When a leg press is turned into a hack squat, its footplate folds down and a pad on the reverse supports the user's lower back. Design the stiff base of that pad.

Measure from the footplate's lower edge and its centre line.

- It lies on two cross ribs, 30 mm wide, centred 72 and 231 mm up.
- Four M8 screws come through the ribs at those heights, 97 mm each side of the centre. They need threads in the pad: pronged T-nuts with a 10 mm barrel, 13 mm long.
- Free space: from 33 to 310 mm up, and 422 mm wide.
- Foam is glued on top. A 1 mm coated cloth wraps round the edge, and an 18 mm hem is fixed underneath.
- Load: 850 N of leaning back. Sweat and damp.
- 500 a year.

Plywood takes T-nuts, glue and staples, and a router cuts it without tooling, so the base is a 15 mm board, painted against damp.

It measures 410 × 265 mm with 24 mm corner radii. With the cloth round it the pad is 412 × 267 and sits from 35 to 302 mm up, inside the free space.

A rebate 18 mm wide and 1 mm deep runs round the underside. The hem lies in it, so the board rests flat on the ribs instead of rocking on the cloth.

Four 10 mm holes take the T-nut barrels; 15 mm of board covers their 13 mm length. The nearest edge is 36 mm away. Between the ribs the load gives 850 × 159 / 8 = 17 Nm, only 1.1 MPa in the wood, so the nuts set the thickness, not the bending.

The part in FreeCAD (millimetres):

```python
"""Footplate board."""

import FreeCAD as App
import Part
from FreeCAD import Vector

BOARD = 15
CLOTH = 1
HEM = 18
T_NUT = (10, 22, 1.5)
FOOT = ([(206, 35), (206, 302)], 25, [(x, y) for x in (97, -97) for y in (72, 231)], 42)


def slab(pad, inset, z, thickness):
    half, r = pad[:2]
    (x, y0), (_, y1) = half
    box = Part.makeBox(
        2 * (x - inset),
        y1 - y0 - 2 * inset,
        thickness,
        Vector(inset - x, y0 + inset, z),
    )
    corners = [e for e in box.Edges if e.BoundBox.ZLength > thickness / 2]
    return box.makeFillet(r - inset, corners)


pad = FOOT

hem = slab(pad, HEM + 1, 0, CLOTH)
board = slab(pad, CLOTH, CLOTH, BOARD - CLOTH)

holes = [
    Part.makeCylinder(T_NUT[0] / 2, BOARD + 2, Vector(x, y, -1))
    for x, y in pad[2]
]

result = board.fuse(hem).cut(holes).removeSplitter()
Part.show(result)
```
